This shaft piece takes the drive from a gearmotor up through the deck of a ball launcher. It turns a pocket wheel under the deck and a stirring rotor above it. Heights are from the motor's face.

- Motor shaft: 6 across, tip at 21, flat 2.5 from the axis between 9 and 21. Boss and screw heads end at 6.
- Pocket wheel: D-shaped hole 12.2 across, flat 5.1 from the axis, seated from 19.5 to 31.3.
- Plastic bush in the deck: bore 10, from 32 to 36.8.
- Rotor: D-shaped hole 8.2 across, flat 3.1 from the axis, 13 deep, underside at 46, held by an M3 screw from above.
- All flats face the same way, since the rotor's arms must lead the pockets.
- Torque up to 0.8 N·m at 23 rpm.
- 20,000 a year.

Four neighbours must run on one axis, and the motor's flat needs a firm thread, so the hub is turned from free-cutting brass. Its seats are cut in one chucking, and the flats follow on a mill.

The steps shrink upward, 14, 12, 9.85 and 8, so wheel, deck and rotor all go on from above. The collar of 14 starts 9 over the motor's face, clear of the screw heads. It leaves 4 of wall outside the 6 bore for an M3 set screw on the shaft's flat. Its shoulder carries the wheel.

The journal of 9.85 runs with 0.15 play in the bush. The rotor's seat is 12.7 long in a hole 13 deep, so the screw pulls the rotor down onto its shoulder and not onto the hub's end. The M3 thread there is 9 deep. Flats at 5 and 3 from the axis carry the torque to both mouldings without keys.

The part in CadQuery (millimetres):

```python
"""Feed hub. Its collar stands on z = 0, which lies 9 over the motor's face."""

from math import radians, tan
import cadquery as cq

SHAFT_EDGE = 0.4  # the lead-in of turned seats and bores
FEED_SHAFT_D = 6
HUB_STEPS = [(14, 10.5), (12, 22.3), (9.85, 37), (8, 49.7)]  # diameter and height: collar, wheel seat, journal, rotor seat
HUB_FLATS = (5, 3)
HUB_BORE_L = 12.5
HUB_SET_Z = 5.5
HUB_TAP_L = 9


def turned(line):
    """A solid about z from its half outline (radius, z)."""
    return cq.Workplane("XZ").polyline(line).close().revolve(360, (0, 0), (0, 1))


def stepped(steps, edge=SHAFT_EDGE):
    """The half outline of a shaft with steps (diameter, height), each with a chamfer."""
    line, z = [(0, 0), (steps[0][0] / 2, 0)], 0
    for k, (d, top) in enumerate(steps):
        line += [(d / 2, z)] * (k > 0) + [(d / 2, top - edge), (d / 2 - edge, top)]
        z = top
    return line + [(0, z)]


def drilled(d, start, end, edge=0):
    """A hole along z that ends in a drill's point of 118 degrees, with a countersink of 90 degrees at its mouth."""
    way = 1 if end > start else -1
    point = d / 2 / tan(radians(59)) * way
    mouth = [(d / 2 + edge, start), (d / 2, start + way * edge)] if edge else [(d / 2, start)]
    return turned([(0, start), *mouth, (d / 2, end), (0, end + point)])


top = HUB_STEPS[-1][1]
hub = turned(stepped(HUB_STEPS))
for flat, (_, start), (_, end) in zip(HUB_FLATS, HUB_STEPS[::2], HUB_STEPS[1::2]):
    hub = hub.cut(
        cq.Workplane("XY", origin=(flat, 0, start)).box(10 - flat, 20, end - start, centered=(False, True, False))
    )

hub = hub.cut(drilled(FEED_SHAFT_D, 0, HUB_BORE_L, SHAFT_EDGE))

# the tapped hole in the rotor seat, over its deeper core hole
hub = hub.cut(drilled(2.5, top, top - HUB_TAP_L - 2))
hub = hub.cut(
    turned([(0, top), (1.7, top), (1.5, top - 0.2), (1.5, top - HUB_TAP_L), (0, top - HUB_TAP_L)])
)

# the set screw's hole, through one side of the collar
hub = hub.cut(cq.Workplane("YZ").center(0, HUB_SET_Z).circle(3 / 2).extrude(10))

result = hub
```
